In a pin lock, this is the shortest of five lengths of pin that ride on the key's cuts. It slides in a 3 mm chamber in a plug 12.64 mm in diameter. With the right key in, the cut's flat root, 1 mm wide between 45 degree flanks, lies 2.12 mm from the plug's axis on the chamber's side. The pin's other end must then be level with the plug's surface within 0.1 mm, so that the plug can turn past the spring-loaded pin behind it. That spring presses with about 0.7 N. The key slides in and out under the pin for 200,000 operations. About 300,000 are used a year.

The key and plug settle the length: 12.64/2 - 2.12 = 4.2 mm. The diameter is 2.9 mm, for 0.1 mm of play in the chamber.

What remains is the ends. The key end is a 45 degree cone with a 0.8 mm flat. It matches the cut's flanks, so the key lifts the pin as it slides, and the flat settles on the 1 mm root. The other end has a cone 0.4 mm high. The plug's surface falls away by 0.17 mm at the pin's edge, so a square end would stick out of the plug and jam it; the cone stays inside.

I head the pins from brass C260 wire. Brass slides well on a key without plating, and a round shape with two coned ends needs no cutting. Sorting by length keeps each pin within the 0.1 mm.

CAD program (FreeCAD, mm):

```python
"""Shortest key pin."""

import FreeCAD as App
import Part
from FreeCAD import Vector

PIN_D = 2.9
PIN_STEP = 0.58
SHORTEST_PIN = 4.2
PIN_TIP = 0.4


def pin_length(cut):
    return SHORTEST_PIN + (cut - 1) * PIN_STEP


def pin_profile(cut):
    """A key pin for that cut, coned at both ends"""
    r = PIN_D / 2
    return [(0, 0), (PIN_TIP, 0), (r, 0.4), (r, pin_length(cut) - r + PIN_TIP), (PIN_TIP, pin_length(cut)), (0, pin_length(cut))]


cut = 1

points = [Vector(x, 0, z) for x, z in pin_profile(cut)]
profile = Part.Face(Part.makePolygon(points + [points[0]]))
result = profile.revolve(Vector(0, 0, 0), Vector(0, 0, 1), 360)

Part.show(result)
```
